The upper case of a bench thermo-shaker covers drive and mains parts, holds the controls and keeps spills out; 2,000 a year are needed. With heights from the bench and y from a line 150 mm behind the front, it sits at height 37 on a 212 mm wide base, which has a lip 3 mm high, 1.3 mm thick and 210 mm long along each side and a tongue 2.5 mm high and 135 mm wide at the front, with screws from below at (±82, -118), height 77, and (±82, 98), height 122. On top, a 110 x 78 mm hot plate with screw lugs out to 94 mm circles by 1 mm about (0, 35), under a 130 mm wide tube module whose skirt ends at height 141; in front, a 166 x 105.5 mm label covers ten keys and a display, both on boards 9 mm behind it (display screws 108 x 29 mm apart, five more for the keys' board), with a 100 x 34 x 1 mm pane over the display, and at the back an 84 mm wide mains plate, 1.5 mm thick and ending at height 70, at y = 132 may be pushed forward with 100 N by the plug.

Mains parts inside call for flame-retardant ABS, and the shape for moulding, with a 3 mm wall.

- **Top:** the opening clears the plate by 3 mm, so 2 mm are left at full swing. A rim 3 mm high round it ends at height 139, 2 mm under the module's skirt. It keeps spills out of the opening, and a kerb 2.5 mm high leads them to the rear corners.
- **Back:** a hood stands out 8 mm over the mains window, with a gutter that empties to both sides. Three ribs hook over the mains plate and share the plug's push.
- **Panel:** it slopes at 51 degrees. Its nine screw posts lean uphill, because posts square to the panel would lock in the tool. Their 2.3 mm pilots are drilled afterwards. The 0.6 mm step at the label's upper edge leans back 2 degrees from upright, because a wall that leans 5 degrees forward would overhang by 0.08 mm and catch in the tool. The step at the lower edge is square to the panel, which frees it too.
- **Sides:** 28 slots in each let warm air out, and need a slide in the tool on each side.

The model, in build123d:

```python
"""Shell."""

from functools import cache
from math import cos, radians, sin, tan
from build123d import *

WIDTH, FRONT, SEAM, BOTTOM = 212, -150, 37, 10
DRAFT = 1
SIDE_LEAN = 2
WALL = 3
NOSE_LEAN, NOSE_SLOPE, KNEE_Z, KNEE_R, NOSE_W, NOSE_R = 3, 52.5, 64, 70, 216, 30
TOP_Z, TOP_FALL, CROWN_R, EDGE_R = 150, 4, 1000, 1.5  # top: height on the middle of the case
LOFT_Z, REAR_R = 160, 8
REAR_AT_SEAM, REAR_AT_TOP = (117, 157), (96, 112)  # corner and middle of the bowed back
BAY_W, BAY_Y, PORT_W, PORT_Z = 90, 136, 78, (25, 66)  # flat and window for the mains parts
TRAY_W, TRAY_Z, TRAY_FRONT, TRAY_R, TRAY_DRAFT = 155, 136, (-40, -45), 5, 5
OPENING_GAP, RIM_T, RIM_H = 3, 1.5, 3  # spill rim round the heating plate
KERB, KERB_T, KERB_H = [(-56, 112.5), (0, 118.5), (56, 112.5)], 2, 2.5  # leads spills to the tray's rear corners
HOOD_OUT, GUTTER_W, GUTTER_H = 8, 5, 3  # over the mains parts
VENT_W, VENT_H, VENT_PITCH, VENT_COUNT, VENT_Y, VENT_ROWS = 3.2, 24, 6.4, 14, 34, (86, 113)  # the same on the right side
TONGUE_W, TONGUE_H, SEAM_PLAY = 135, 2.5, 0.2
LIP_T, LIP_H, LIP_L = 1.3, 3, 210
POSTS = [(x, y, z) for x in (-82, 82) for y, z in ((-118, 77), (98, 122))]  # case screws
BOSS_D = 7
PILOT_D = 2.8
PILOT_DEPTH = 15
RIB_H = 5
FLOOR = BOTTOM + WALL
PANEL_SLOPE = 51
PANEL = Plane((0, -129.3, 83.4), (1, 0, 0), (0, -sin(radians(PANEL_SLOPE)), cos(radians(PANEL_SLOPE))))
OVERLAY_W, OVERLAY_TOP, OVERLAY_BOTTOM, OVERLAY_R = 166, (80.5, 85.5), (-12.5, -20), 3
OVERLAY_GAP, BAND, PANEL_FLARE = 0.8, 0.6, 15
ARROWS = [(21.2 * (k - 1.5), y) for y in (22.5, 0) for k in range(4)]
START = (63, 11)
MIX = (63, 59)
KEYS = [*ARROWS, START, MIX]
WINDOW_Y = 59.5
PANE = (100, 34)
PANE_T = 1
LCD_BEZEL = (93, 27)
LCD_X = 54
LCD_HOLES = [(x, WINDOW_Y + y) for x in (-LCD_X, LCD_X) for y in (-14.5, 14.5)]
BOARD_DEPTH = 9
PANEL_HOLES = [*[(key, (6, 7)) for key in KEYS], ((0, WINDOW_Y), (LCD_BEZEL[0] + 1.6, LCD_BEZEL[1] + 1.6))]
PANEL_BOSS, PANEL_PILOT = 5.5, (2.3, 7)
BOARD_HOLES = [(-52, 13), (-21.2, 11), (21.2, 11), (49, 13), (66, 44)]
AXIS_Y = 35
LUG_R = 4
LUG_BLEND = 3.5
BLOCK = (110, 78)
BLOCK_R = 2
BLOCK_SCREWS = [(x, y) for x in (-26, 26) for y in (-43, 43)]
REAR_W = 84
REAR_T = 1.5
REAR_Y = BAY_Y - WALL - 0.7
REAR_Z = FLOOR + RIB_H
REAR_H = 52
UP = (Align.CENTER, Align.CENTER, Align.MIN)
DOWN = (Align.CENTER, Align.CENTER, Align.MAX)


def slope(angle):
    return tan(radians(angle))


def peg(d, h, draft=DRAFT, mode=Mode.ADD):
    """A cone of diameter d at its tip, which stands h above the place (below it, if negative)."""
    root = d / 2 + abs(h) * slope(draft)
    Cone(*((root, d / 2) if h > 0 else (d / 2, root)), abs(h), align=UP if h > 0 else DOWN, mode=mode)


def bore(d, h):
    """A plain hole from the place, h upward (downward, if negative)."""
    Cylinder(d / 2, abs(h), align=UP if h > 0 else DOWN, mode=Mode.SUBTRACT)


def plate_outline(grow=0):
    """The heating plate and the block's foot, with four lugs for the screws."""
    with BuildSketch() as outline:
        RectangleRounded(*BLOCK, BLOCK_R)
        for x, y in BLOCK_SCREWS[1::2]:
            SlotCenterPoint((x, 0), (x, y), 2 * LUG_R)
        fillet([v for v in outline.vertices() if abs(abs(v.Y) - BLOCK[1] / 2) < 0.01 and abs(v.X) < BLOCK[0] / 2 - 2 * BLOCK_R], LUG_BLEND)
        if grow:
            offset(amount=grow)
    return outline.sketch


def bowed(width, back, front, radius, inset=0):
    """A rounded outline whose back and front are each (y at the corners, y in the middle)."""
    with BuildSketch() as outline:
        with BuildLine():
            for x, (corner, middle), other in ((width / 2, back, front), (-width / 2, front, back)):
                Line((x, corner), (-x, corner)) if corner == middle else ThreePointArc((x, corner), (0, middle), (-x, corner))
                Line((-x, corner), (-x, other[0]))
        make_face()
        fillet(outline.vertices(), radius)
        if inset:
            offset(amount=-inset)
    return outline.sketch


def case_plan(rear, narrower, inset):
    return bowed(WIDTH - 2 * narrower, rear, (FRONT - 30, FRONT - 30), REAR_R, inset)


def bay(inset, way):
    """The flat in the back, drafted upward (way 1) or downward (-1) from the seam."""
    with BuildPart() as flat:
        with BuildSketch(Plane.XY.offset(SEAM + way * 110)), Locations((0, BAY_Y + 30)):
            Rectangle(BAY_W + 2 * (inset + 110 * slope(DRAFT)), 60 + 2 * (inset + 110 * slope(DRAFT)))
        with BuildSketch(Plane.XY.offset(SEAM)), Locations((0, BAY_Y + 30)):
            Rectangle(BAY_W + 2 * inset, 60 + 2 * inset)
        loft(ruled=True)
    return flat.part


def overlay_outline(inset=0, top=OVERLAY_TOP):
    return bowed(OVERLAY_W, top, OVERLAY_BOTTOM, OVERLAY_R, inset)


@cache
def shell_body(inset):
    """The shell's outer shape, or the shape that lies inset inside it."""
    knee = FRONT + (KNEE_Z - SEAM) * slope(NOSE_LEAN)
    with BuildPart() as nose:
        with BuildSketch(Plane.YZ) as side:
            Polygon((knee - KNEE_Z * slope(NOSE_LEAN), 0), (250, 0), (250, KNEE_Z + 150), (knee + 150 / slope(NOSE_SLOPE), KNEE_Z + 150), (knee, KNEE_Z), align=None)
            fillet(side.vertices().sort_by_distance((knee, KNEE_Z, 0))[0], KNEE_R)
            if inset:
                offset(amount=-inset)
        extrude(amount=NOSE_W / 2 - inset, both=True)
        fillet([e for e in nose.edges() if e.center().Y < 0 and abs(e.center().X) > 1], NOSE_R - inset)
    with BuildPart() as body:
        with BuildSketch(Plane.XY.offset(SEAM)):
            add(case_plan(REAR_AT_SEAM, 0, inset))
        with BuildSketch(Plane.XY.offset(LOFT_Z)):
            add(case_plan(REAR_AT_TOP, (LOFT_Z - SEAM) * slope(SIDE_LEAN), inset))
        loft(ruled=True)
        add(nose.part, mode=Mode.INTERSECT)
        with Locations(Pos(0, 0, TOP_Z) * Rot(-TOP_FALL, 0, 0) * Pos(0, 0, -CROWN_R)):
            Cylinder(CROWN_R - inset, 400, rotation=(90, 0, 0), mode=Mode.INTERSECT)
        if not inset:
            fillet(body.faces().sort_by(Axis.Z)[-1].edges(), EDGE_R)
        # tray for the block module, open to the back
        with BuildSketch(Plane.XY.offset(TRAY_Z - inset)):
            add(bowed(TRAY_W, (150, 150), TRAY_FRONT, TRAY_R, -inset))
        extrude(amount=30, taper=-TRAY_DRAFT, mode=Mode.SUBTRACT)
        # panel recess, which runs out through the top
        with BuildSketch(PANEL.offset(BAND if not inset else -inset)):
            add(overlay_outline(-OVERLAY_GAP - inset, (110, 110)))
        extrude(amount=12, taper=-PANEL_FLARE, mode=Mode.SUBTRACT)
        add(bay(inset, 1), mode=Mode.SUBTRACT)
    return body.part


def vents():
    with BuildPart() as slots:
        with Locations(*[(x, VENT_Y, z) for x in (-WIDTH / 2, WIDTH / 2) for z in VENT_ROWS]), GridLocations(0, VENT_PITCH, 1, VENT_COUNT):
            Box(14, VENT_W, VENT_H)
    return slots.part


def panel_boss():
    """Post for a board's screw, its end on z = 0. It leans out uphill so that it leaves the core."""
    height = BOARD_DEPTH - WALL
    uphill = height * slope(PANEL_SLOPE + 2 * DRAFT)
    with BuildPart() as boss:
        with BuildSketch():
            RectangleRounded(PANEL_BOSS, PANEL_BOSS, 1)
        with BuildSketch(Plane.XY.offset(height)), Locations((0, uphill / 2)):
            RectangleRounded(PANEL_BOSS + 0.4, PANEL_BOSS + uphill, 1)
        loft(ruled=True)
    return boss.part


def pane_rebate():
    """The pane's ledge; the rebate's upper wall leans uphill so that it leaves the cavity."""
    uphill = PANE_T * slope(PANEL_SLOPE + 2 * DRAFT)
    with BuildPart() as rebate:
        with BuildSketch(PANEL.offset(-PANE_T)), Locations((0, WINDOW_Y)):
            Rectangle(PANE[0] + 0.6, PANE[1] + 0.6)
        with BuildSketch(PANEL), Locations((0, WINDOW_Y + uphill / 2)):
            Rectangle(PANE[0] + 0.8, PANE[1] + 0.6 + uphill)
        loft(ruled=True)
    return rebate.part


def hood():
    """Stands round the window for the mains parts; its gutter empties to both sides."""
    top = PORT_Z[1] + WALL + GUTTER_H
    with BuildPart() as cover:
        with BuildSketch(Plane.XY.offset(SEAM)), Locations((0, BAY_Y - WALL + 1)):
            Rectangle(PORT_W + 2 * WALL - 1, HOOD_OUT + WALL - 1, align=(Align.CENTER, Align.MIN))
        extrude(amount=top - SEAM, taper=DRAFT)
        with BuildSketch(Plane.XY.offset(top - GUTTER_H)), Locations((0, BAY_Y + GUTTER_W)):
            Rectangle(BAY_W, 20, align=(Align.CENTER, Align.MAX))
        extrude(amount=GUTTER_H, taper=-3, mode=Mode.SUBTRACT)
    return cover.part


def seam_cuts():
    """Notch for the base's tongue, window for the mains parts, rebates for the lips, opening for the heating plate."""
    with BuildPart() as cuts:
        with BuildSketch(Plane.XZ.offset(-FRONT)), Locations((0, SEAM)):
            Trapezoid(TONGUE_W + 4 * SEAM_PLAY, TONGUE_H + SEAM_PLAY, 50, align=(Align.CENTER, Align.MIN))
        extrude(amount=5, both=True)
        with BuildSketch(Plane.XZ.offset(-BAY_Y)), Locations((0, SEAM)):
            Trapezoid(PORT_W, PORT_Z[1] - SEAM, 90 - DRAFT, align=(Align.CENTER, Align.MIN))
        extrude(amount=5)
        extrude(cuts.faces().filter_by(Plane.XZ).sort_by(Axis.Y)[-1], HOOD_OUT + 1)
        with BuildSketch(Plane.XY.offset(SEAM)), GridLocations(WIDTH - 2 * WALL, 0, 2, 1):
            Rectangle(2 * (LIP_T + SEAM_PLAY), LIP_L + 2 * SEAM_PLAY)
        extrude(amount=LIP_H + SEAM_PLAY, taper=SIDE_LEAN)
        with BuildSketch(Plane.XY.offset(TRAY_Z + RIM_H)), Locations((0, AXIS_Y)):
            add(plate_outline(OPENING_GAP))
        extrude(amount=-RIM_H - WALL - 1, taper=-DRAFT)
    return cuts.part


drilled = True

with BuildPart() as bosses:
    for x, y, z in POSTS:
        with Locations((x, y, z + 35)):
            peg(BOSS_D, -35)
    # three ribs hook over the rear plate and take the push of the mains plug
    with BuildSketch(Plane.XY.offset(REAR_Z + REAR_H - 5)), Locations((0, REAR_Y - REAR_T - 4.3)), GridLocations(30, 0, 3, 1):
        Rectangle(1.4, 20, align=(Align.CENTER, Align.MIN))
    extrude(amount=60, taper=-0.5)
    with BuildSketch(Plane.XY.offset(REAR_Z + REAR_H + 0.5)), Locations((0, REAR_Y - REAR_T - 0.2)):
        Rectangle(REAR_W, 20, align=(Align.CENTER, Align.MIN))
    extrude(amount=6, dir=(0, 0, -1), taper=-3, mode=Mode.SUBTRACT)
    add(shell_body(WALL / 2), mode=Mode.INTERSECT)
with BuildPart() as shell:
    add(shell_body(0))
    add(shell_body(WALL), mode=Mode.SUBTRACT)
    # the label's recess; its upper wall leans uphill so that it leaves the cavity
    uphill = 2 * BAND * slope(PANEL_SLOPE + 2 * DRAFT)
    with BuildSketch(PANEL):
        add(overlay_outline(-OVERLAY_GAP))
    with BuildSketch(PANEL.offset(2 * BAND)):
        add(overlay_outline(-OVERLAY_GAP, [y + uphill for y in OVERLAY_TOP]))
    loft(ruled=True, mode=Mode.SUBTRACT)
    with BuildSketch(Plane.XY.offset(TRAY_Z)), Locations((0, AXIS_Y)):
        add(plate_outline(OPENING_GAP + RIM_T))
    extrude(amount=RIM_H, taper=DRAFT)
    with BuildSketch(Plane.XY.offset(TRAY_Z)):
        SlotArc(Edge.make_three_point_arc(*KERB), KERB_T)
    extrude(amount=KERB_H, taper=DRAFT)
    add([bosses.part, hood()])
    with Locations(*POSTS):
        peg(PILOT_D - 0.1, PILOT_DEPTH, 0.5, Mode.SUBTRACT)
    with Locations(PANEL.offset(-BOARD_DEPTH)), Locations(*BOARD_HOLES, *LCD_HOLES):
        add(panel_boss())
        if drilled:
            bore(*PANEL_PILOT)
    for place, size in PANEL_HOLES:
        with Locations(PANEL), Locations(place):
            Box(*size, WALL, align=DOWN, mode=Mode.SUBTRACT)
    add([vents(), seam_cuts(), pane_rebate()], mode=Mode.SUBTRACT)

result = shell.part
```
